This carriage moves a fibre clamp 3 mm toward a welding arc. Afterwards it lets a spring pull the finished joint with about 2 N.

Measure x outward from the inner face of the frame wall nearest the arc, y across, and z from the fibre's axis.

- The frame's other wall is at x = 16 and its floor at z = −26.5. Both walls serve as end stops.
- Two 3 mm shafts run along x at y = ±8.5, z = −13, each with one ball bushing 7 × 10 mm.
- The spring is 4 mm across and pushes from the wall at x = 0, on y = 0, z = −13. It is 14 mm long at rest and 11 mm fully fed.
- An M3 screw runs at z = −22. The inner face of its nut is at x = 11 at rest and pushes inward. A fixed 2 mm pin at y = −12.5, z = −22 keeps the nut from turning. The pin's head is 3.4 mm across and stands at x = 7 to 8.
- The clamp is 23 mm wide, with its underside at z = −4. Two M2 screws hold it at x = 13.5, y = ±4.5. It can be reset along x and must stay square.
- A deck opening leaves y = ±13.4.
- An optical sensor reads the outer face on the spring's axis.
- 4,000 a year.

Stops 16 mm apart and a 3 mm stroke make the body 13 mm long. It is milled from 6061 aluminium and anodised black, with its seats masked.

The spring needs 14 mm of length where only 3 mm is free, so it sits in a 4.5 mm bore, 11 mm deep. The 2 mm left behind it gives the sensor a solid face.

Both bushing seats are reamed 7.03 mm in one set-up, so that they stay parallel, and the bushings are bonded in. At 26 mm wide, the body keeps 1 mm of wall outside them and 0.4 mm to the deck opening.

Below, a leg 4 mm thick reaches down to the nut. A 3.5 mm hole lets the screw pass, and 0.5 mm stays free above the floor. The leg tapers to 14 mm at its foot, which leaves 0.5 mm to the head of the nut's pin.

On top, a slot of 23.04 mm between rims 1 mm high guides the clamp. It can slide along the fibre but hardly turn. The M2 threads are 4 mm deep and end above the bushing seats.

CAD program (CadQuery, mm):

```python
"""Feed stage. Here x starts at the arc, 21 mm inward of the brief's datum."""

import cadquery as cq

GLUE_PLAY = 0.03
FEED_Z = -22
ROD_Y = 8.5
ROD_Z = -13
STAGE_X, STAGE_Y, STAGE_Z, STAGE_RIM, LEG_X, LEG_Z, SPRING_BORE = (24, 37), 13, (-17.5, -4), 1, (28, 32), -26, 11
CLAMP_X = 24.5
CLAMP_Y = 11.5
CLAMP_SCREWS = [(10, 4.5), (10, -4.5)]

STAGE_TOP = STAGE_Z[1] + STAGE_RIM
STAGE_PLAN = [
    (7, LEG_Z), (STAGE_Y, STAGE_Z[0]), (STAGE_Y, STAGE_TOP),
    (-STAGE_Y, STAGE_TOP), (-STAGE_Y, STAGE_Z[0]), (-7, LEG_Z),
]
STAGE_SIDE = [
    (LEG_X[0], LEG_Z), (LEG_X[1], LEG_Z), (LEG_X[1], STAGE_Z[0]), (STAGE_X[1], STAGE_Z[0]),
    (STAGE_X[1], STAGE_TOP), (STAGE_X[0], STAGE_TOP), (STAGE_X[0], STAGE_Z[0]), (LEG_X[0], STAGE_Z[0]),
]
STAGE_SLOT = 2 * CLAMP_Y + 0.04  # locates the clamp

# M2 thread, 4 deep, ending in its core hole and the drill's point
TAP_D, TAP_CORE, TAP_THREAD, TAP_DEPTH = 2, 1.6, 4, 5.2
tap = (
    cq.Workplane("XZ")
    .polyline([
        (0, 0), (TAP_D / 2, 0), (TAP_D / 2, -TAP_THREAD), (TAP_CORE / 2, -TAP_THREAD),
        (TAP_CORE / 2, -TAP_DEPTH), (0, -TAP_DEPTH - 0.3 * TAP_CORE),
    ])
    .close()
    .revolve(360, (0, 0), (0, 1))
)

stage = (
    cq.Workplane("YZ", origin=(STAGE_X[0], 0, 0))
    .polyline(STAGE_PLAN).close()
    .extrude(STAGE_X[1] - STAGE_X[0])
    .intersect(cq.Workplane("XZ").polyline(STAGE_SIDE).close().extrude(STAGE_Y, both=True))
    .cut(
        cq.Workplane("XY", origin=(0, 0, STAGE_Z[1]))
        .box(100, STAGE_SLOT, -STAGE_Z[1], centered=(True, True, False))
    )
)

stage = (
    stage
    # for ball bushings LM3UU
    .copyWorkplane(cq.Workplane("YZ", origin=(STAGE_X[0], 0, ROD_Z)))
    .pushPoints([(ROD_Y, 0), (-ROD_Y, 0)])
    .circle((7 + GLUE_PLAY) / 2)
    .cutBlind(14)
    # spring seat
    .copyWorkplane(cq.Workplane("YZ", origin=(STAGE_X[0], 0, ROD_Z)))
    .circle(4.5 / 2)
    .cutBlind(SPRING_BORE)
    # screw way
    .copyWorkplane(cq.Workplane("YZ", origin=(LEG_X[0], 0, FEED_Z)))
    .circle(3.5 / 2)
    .cutBlind(5)
)

for x, y in CLAMP_SCREWS:
    stage = stage.cut(tap.translate((CLAMP_X + x, y, STAGE_Z[1])))

result = stage
```
